Needed: 20,000 a year of the body section that encloses a servo motor's holding brake and joins the castings at its two ends.

- The end castings' faces are 40 apart. Each has a 56.98 spigot, 3.5 long, with a 1 mm O-ring in a groove of 55.4 root.
- The brake, 56.9 in diameter, is centred by this part from 12.8 to 36.5 behind the front face.
- Four M3 screws run the full length at (26.5, 16.5) from the axis and its quarter turns. Each clamps with up to 3.1 kN.
- The outside runs flush with the castings, which are 60 across.
- M5 cap screws with 8.5 heads stand at (±24.75, ±24.75) ahead of this part; a key must reach them along its corners.
- Brake torque up to 3 N m passes from end to end. Water must stay out at 105 °C.

Everything here runs straight from end to end, so an extrusion gives the shape without draft. In 6063-T6 it is sawn to 40, bored and painted. A year's parts need 800 m of section, enough to carry a die.

The bore is 57 throughout and serves both spigots and the brake. Its 0.3 chamfers lead the O-rings in.

The corners are hollowed for the key. Sharp hollows at 19.5 would lie 27.6 from the axis and break into the bore at 28.5. A 5.5 radius, almost concentric with the M5 screws, leaves 1.36 of wall there; the flats have 1.5.

The tie screws pass through 3.4 holes, 1.0 from the bore. The clamp load is spread over about 593 mm²: 12,400 / 593 = 21 MPa, so the thin walls are not heavily loaded.

The model, in OpenSCAD:

```openscad
// Brake housing.

$fn = 180;

SQUARE = 60;
BRAKE_HOUSING_AT = 69.5;
PLATE_AT = 109.5;
BRAKE_HOUSING_L = PLATE_AT - BRAKE_HOUSING_AT;
FLAT_W = 39;
HOLLOW_R = 5.5;
EDGE_R = 1.5;
TIE = [26.5, 16.5];
CHAMFER = 0.3;
BORE = 57;
CLEAR_3 = 3.4;
eps = 0.01;

module four_of(p) {
    for (a = [0, 90, 180, 270])
        rotate(a) translate(p) children();
}

module body_outline() {
    offset(r = EDGE_R) offset(delta = -EDGE_R)
        offset(r = -HOLLOW_R) offset(delta = HOLLOW_R)
            union() {
                square([SQUARE, FLAT_W], center = true);
                square([FLAT_W, SQUARE], center = true);
            }
}

// A through bore with chamfered mouths.
module bore(d, length) {
    r = d / 2;
    rotate_extrude()
        polygon([
            [0, -eps],
            [r + CHAMFER, -eps],
            [r + CHAMFER, 0],
            [r, CHAMFER],
            [r, length - CHAMFER],
            [r + CHAMFER, length],
            [r + CHAMFER, length + eps],
            [0, length + eps]
        ]);
}

difference() {
    linear_extrude(height = BRAKE_HOUSING_L)
        difference() {
            body_outline();
            four_of(TIE) circle(d = CLEAR_3);
        }
    bore(BORE, BRAKE_HOUSING_L);
}
```
